Beyond its last rib, a drone's starboard wing needs a raked end piece that carries a winglet; 20 are made a year. Where it meets the wing the chord is 265 mm (14% thick, 2% camber), and two 6 mm beech dowels stand out 14 mm, 45 and 160 mm behind the leading edge and about 3 and 5 mm above the chord line. The winglet's root, 124 mm in chord and 11% thick, lies 124 mm further out, with its leading edge 112 mm aft and 20 mm up, and has a tongue 10 mm long, 40 mm wide and 6 mm thick from 14 mm behind that edge, with its middle 2 mm above the chord line there; air loads are about 25 N upward on the tip and 10 N sideways on the winglet, in all weathers.

The shape sweeps, rises and thins all at once, which no sheet can follow, and a mould would serve only 20 pieces a year. It is printed in ASA and painted.

The tip stands on its root while printing. Walls of about 1.15 mm are enough, since the loads amount to roughly 2 N m at the joint. The hollow starts 1.5 mm from the root, which leaves a closed face to glue to the wing's rib, and it ends in a pitched roof so that nothing has to bridge a gap.

Each dowel enters a 6.2 mm hole, 14.5 mm deep, in an 11 mm boss. With 115 mm between them they set the tip's angle and back up the glue.

The outer 15 mm or so is solid. It holds the tongue's pocket, 10.3 mm deep with 0.15 mm all round for glue, so the winglet's side load passes into full material.

The model, in FreeCAD:

```python
"""Starboard wing tip.

x runs to port, y aft and z up from the leading edge at the wing panel's root. The tip meets the wing at the kink,
x = -1146, where the leading edge lies at y = 46 and the chord line at z = 0.
"""

import math

import FreeCAD as App
import Part
from FreeCAD import Vector

SKIN = 0.8  # wing and tail skins
PRINT_WALL = 1.0
GLUE = 0.15  # epoxy line
# A foil is (thickness, camber, tail): shares of the chord; half of the trailing edge in mm
# A station is (nose, chord)
WING_FOIL = (0.14, 0.02, 0.9)  # four-digit section
ROOT_CHORD = 422
PANEL_SPAN, PANEL_SWEEP, KINK_CHORD = 1146, 46, 265
TIP_SPAN, TIP_SWEEP, TIP_RISE, TIP_CHORD = 124, 112, 20, 124
TIP_PLUG, TIP_DOWELS, DOWEL_D = 14, (45, 160), 6
WINGLET_TONGUE = (10, 34, 40, 6)  # length, distance from the nose, width, thickness


def between(a, b, share):
    return a + (b - a) * share


def block(xs, ys, zs):
    """A box between limits."""
    sizes = [abs(b - a) for a, b in (xs, ys, zs)]
    return Part.makeBox(*sizes, Vector(min(xs), min(ys), min(zs)))


def boss(d, start, end):
    """A cylinder from one point to another."""
    way = Vector(*end) - Vector(*start)
    return Part.makeCylinder(d / 2, way.Length, Vector(*start), way)


INSIDE = SKIN + GLUE


def foil_point(root, chord, side, inset, foil):
    """A point of the upper (1) or lower (-1) surface, at root squared of the chord, moved inward by inset."""
    thickness, camber, tail = foil

    def surface(s):
        u = s * s
        half = 5 * thickness * (0.2969 * s - 0.126 * u - 0.3516 * u ** 2 + 0.2843 * u ** 3 - 0.1036 * u ** 4)
        return Vector(0, chord * u, chord * (side * half + 4 * camber * u * (1 - u)) + side * tail * u)

    way = surface(root + 1e-4) - surface(root - 1e-4)
    way.normalize()
    return surface(root) + Vector(0, way.z, -way.y) * (side * inset)


def foil_curve(station, side, inset, end, foil):
    """A cubic spline through 13 points, with the surface's own derivatives at both ends."""
    nose, chord = station
    step = math.sqrt(end) / 12

    def point(k):
        return foil_point(k * step, chord, side, inset, foil) + Vector(0, nose, 0)

    points = [point(k) for k in range(13)]
    first, last = [(point(k + 0.01) - point(k - 0.01)) * 50 for k in (0, 12)]

    # derivatives at the inner points that keep the curvature continuous
    ways = [first] + [Vector() for _ in range(11)] + [last]
    for _ in range(40):
        for k in range(1, 12):
            ways[k] = ((points[k + 1] - points[k - 1]) * 3 - ways[k - 1] - ways[k + 1]) * 0.25

    poles = [points[0], points[0] + first * (1 / 3)]
    poles += [points[k] * 2 - points[k + 1] + (ways[k] * 2 + ways[k + 1]) * (1 / 3) for k in range(1, 12)]
    poles += [points[12] - last * (1 / 3), points[12]]
    curve = Part.BSplineCurve()
    curve.buildFromPolesMultsKnots(poles, [4] + [1] * 11 + [4], [float(k) for k in range(13)], False, 3)
    return curve


def foil_outline(station, inset, end, foil):
    """The section from its nose to the share end of its chord."""
    upper, lower = [foil_curve(station, side, inset, end, foil) for side in (1, -1)]
    tail = Part.LineSegment(lower.EndPoint, upper.EndPoint)
    return Part.Wire([lower.toShape(), tail.toShape(), upper.toShape()])


def foil_z(station, y, side, inset, foil):
    """The height of a surface at y, moved inward by inset."""
    nose, chord = station
    aim = y - nose
    along = aim
    for _ in range(5):
        point = foil_point(math.sqrt(along / chord), chord, side, inset, foil)
        along += aim - point.y
    return point.z


def panel_station(x):
    return PANEL_SWEEP * x / PANEL_SPAN, between(ROOT_CHORD, KINK_CHORD, x / PANEL_SPAN)


def height(x, y, side, inset=INSIDE):
    return foil_z(panel_station(x), y, side, inset, WING_FOIL)


def middle(x, y):
    return (height(x, y, 1) + height(x, y, -1)) / 2


def tip_dowels():
    return [(PANEL_SWEEP + y, middle(PANEL_SPAN, PANEL_SWEEP + y)) for y in TIP_DOWELS]


TIP_FOIL = (0.11, 0.02, 0.7)
WINGLET = Vector(PANEL_SPAN + TIP_SPAN, PANEL_SWEEP + TIP_SWEEP, TIP_RISE)


def tip_section(share, inset, end, ridge=False):
    """A section of the raked tip, from the kink (0) to the winglet (1), or the ridge of the roof over its hollow."""
    thickness, camber, tail = [between(a, b, share) for a, b in zip(WING_FOIL, TIP_FOIL)]
    nose, chord = PANEL_SWEEP + TIP_SWEEP * share, between(KINK_CHORD, TIP_CHORD, share)
    if ridge:
        nose, chord, thickness, tail = nose + 3, chord - 3, 0.008, 0.2
    outline = foil_outline((nose, chord), inset, end, (thickness, camber, tail))
    return outline.translated(Vector(PANEL_SPAN + TIP_SPAN * share, 0, TIP_RISE * share))


def winglet_tongue(play):
    """The winglet's tongue, or its pocket."""
    length, start, width, thick = WINGLET_TONGUE
    return block(
        (-length - 2 * play, 1),
        (start - width / 2 - play, start + width / 2 + play),
        (2 - thick / 2 - play, 2 + thick / 2 + play),
    )


def make_port_wing_tip():
    piece = Part.makeLoft([tip_section(share, 0, 1) for share in (0, 1)], True, True)
    room = [tip_section(share, PRINT_WALL + 0.15, 0.93) for share in (0.012, 0.8)]
    piece = piece.cut(Part.makeLoft([*room, tip_section(0.88, 0, 0.9, ridge=True)], True, True))
    for y, z in tip_dowels():
        piece = piece.fuse(boss(DOWEL_D + 5, (PANEL_SPAN + 0.5, y, z), (PANEL_SPAN + TIP_PLUG + 2, y, z)))
        piece = piece.cut(boss(DOWEL_D + 0.2, (PANEL_SPAN, y, z), (PANEL_SPAN + TIP_PLUG + 0.5, y, z)))
    return piece.cut(winglet_tongue(GLUE).translated(WINGLET))


part = make_port_wing_tip()

result = part.mirror(Vector(0, 0, 0), Vector(1, 0, 0))
Part.show(result)
```
